The base of a robot's neck drive. From the neck's axis, x toward the motor:

The bearing housing stands on top, with a 46 mm spigot, a 74 flange and four M4 screws on a 64 circle. A 42.3 square motor comes up from below on its own small plate, its shaft at x = 64.7; to fit and tension the belt it slides 5 toward the neck and 2 away, and is clamped by M4 screws at y = ±31. Four M4 spacers carry the part at x = −44 and 98, y = ±42. An M8 x 1 sensor sits at x = −47.5.

Underneath turns a 5 mm thick finger, its centre line 5.5 below the part and pointing to −x at rest. It has to be stopped 65 degrees each way, 36 from the axis, when someone wrenches the head with 10 N m. The torso leaves an oval of 290 by 185. 200 a year.

Every neighbour meets this part in one plane, so a flat laser-cut plate places them all in a single operation: 170 by 104, of 4.76 mm mild steel, zinc plated.

The thickness comes from the stops. 10 N m at 36 mm is 278 N on a 6 mm dowel pressed into the plate. With the finger 5.5 below, the pin pries at its hole with about 107 MPa; S235 yields at 235. The two holes are reamed for the press fit. They lie 73.8 degrees from the rest position, because half the finger and half the pin add 8.8 to the 65.

The motor's window is 49.8 by 42.8: its body, 7 mm of travel and 0.5 of play. Two slots of 11.5 let the clamping screws travel with it, and they are tightened from above, clear of the belt. The window still stays 1.3 mm away from the housing's flange.

The holes for housing and sensor are tapped, so no nuts are needed beside the belt.

The model, in CadQuery:

```python
"""Neck plate. The stepper stands up through its window; two screws in slots, clear of the belt, clamp the stepper's plate from above."""

import math
import cadquery as cq

SIDES = (-1, 1)
PLATE = 4.76
SLIP = 0.3
CLEAR = {2.2: 2.6, 2.9: 3.3, 3: 3.4, 4: 4.5, 5: 5.5, 6: 6.6, 8: 9, 10: 11}  # clearance holes
CHEST_PLATE, CHEST_X = (170, 104), 25
NECK_POSTS = [(-44, -42), (-44, 42), (98, -42), (98, 42)]
NECK_SPIGOT = 46
NECK_PCD = 64
STEPPER_X = 64.7
STEPPER = 42.3
TENSION_Y = 31
BELT_SLACK = 5
BELT_TAKE_UP = 2
PAN_STOP = 65
STOP_R = 36
HOME_X = -47.5
STOP_PIN, FINGER = (6, 14), (5, 35)  # a dowel, and a screw of class 12.9: they bear a twist of 10 N m on the head


def polar(r, angle):
    """A place in plan; the angle counts from straight ahead (-y) toward +x."""
    return r * math.sin(math.radians(angle)), -r * math.cos(math.radians(angle))


BARREL = 8
NECK_HOLES = [polar(NECK_PCD / 2, a) for a in (45, 135, 225, 315)]
TENSION_SCREWS = [(STEPPER_X, s * TENSION_Y) for s in SIDES]
STOP_PINS = [polar(STOP_R, 270 + s * (PAN_STOP + math.degrees(math.asin((STOP_PIN[0] + FINGER[0]) / 2 / STOP_R)))) for s in SIDES]

slide, middle = BELT_SLACK + BELT_TAKE_UP, (BELT_TAKE_UP - BELT_SLACK) / 2

window = (
    cq.Workplane("XY")
    .center(STEPPER_X + middle, 0)
    .rect(STEPPER + slide + 0.5, STEPPER + 0.5)
    .extrude(PLATE)
    .edges("|Z")
    .fillet(3)
)

plate = (
    cq.Workplane("XY")
    .center(CHEST_X, 0)
    .rect(*CHEST_PLATE)
    .extrude(PLATE)
    .edges("|Z")
    .fillet(8)
    .cut(window)
    .faces(">Z")
    .workplane(origin=(0, 0, PLATE))
    .pushPoints([(0, 0)])
    .hole(NECK_SPIGOT + SLIP)
    .pushPoints([(x + middle, y) for x, y in TENSION_SCREWS])
    .slot2D(CLEAR[4] + slide, CLEAR[4])
    .cutThruAll()
    .pushPoints(NECK_POSTS)
    .hole(CLEAR[4])
    .pushPoints(NECK_HOLES)
    .hole(4)
    .pushPoints(STOP_PINS)
    .hole(STOP_PIN[0])
    .pushPoints([(HOME_X, 0)])
    .hole(BARREL)
)

result = plate
```
